Spacers are needed between the two discs of a planet carrier, three in each gearbox and 6,000 a year. They set how freely the planets float along their pins: each planet is 13 mm wide, runs between two 0.5 mm washers, and needs 0.2 mm of end play. An M4 screw passes through each spacer and clamps it with about 5 kN. The spacer's axis lies 15.75 mm from the axes of both neighbouring planets, which are 20.3 mm over their tips. It turns with the carrier at up to 1,200 rpm, in grease.

Length is the size that matters: 13 + 2 x 0.5 + 0.2 = 14.2 mm. All three must match, or the disc on top tilts and pinches a planet.

The neighbouring teeth come within 5.6 mm of the spacer's axis. An outside of 8 mm leaves 1.6 mm clear, and a 4.5 mm bore passes the screw. The end faces, less their 0.3 mm chamfers, measure 22.6 mm², so 5 kN presses with about 220 MPa, which drawn free-cutting steel carries. The part slides on nothing and needs no hardening. At 6,000 a year it comes complete from a bar lathe, faced and parted in one run.

The part in OpenSCAD (millimetres):

```openscad
// Carrier post.

$fn = 96;

EDGE = 0.3;
CLEAR = 4.5;  // M4
THRUST_T = 0.5;
PLANET_S = 54.9;
PLANET_W = 13;
PLANET_PLAY = 0.1;
CHEEK_T = 3;
CHEEK_S = PLANET_S - PLANET_PLAY - THRUST_T - CHEEK_T;
CARRIER_S = PLANET_S + PLANET_W + PLANET_PLAY + THRUST_T;
// posts between carrier and plate, which set the planets' end float
SPACER_D = 8;
SPACER_L = CARRIER_S - CHEEK_S - CHEEK_T;

// A half section of a tube, with its outside and bore chamfered at both ends, to revolve about z.
module section(d, bore, l, c) {
    r = d / 2;
    b = bore / 2;
    polygon([
        [r - c, 0], [r, c], [r, l - c], [r - c, l],
        [b + c, l], [b, l - c], [b, c], [b + c, 0]
    ]);
}

rotate_extrude()
    section(SPACER_D, CLEAR, SPACER_L, EDGE);
```
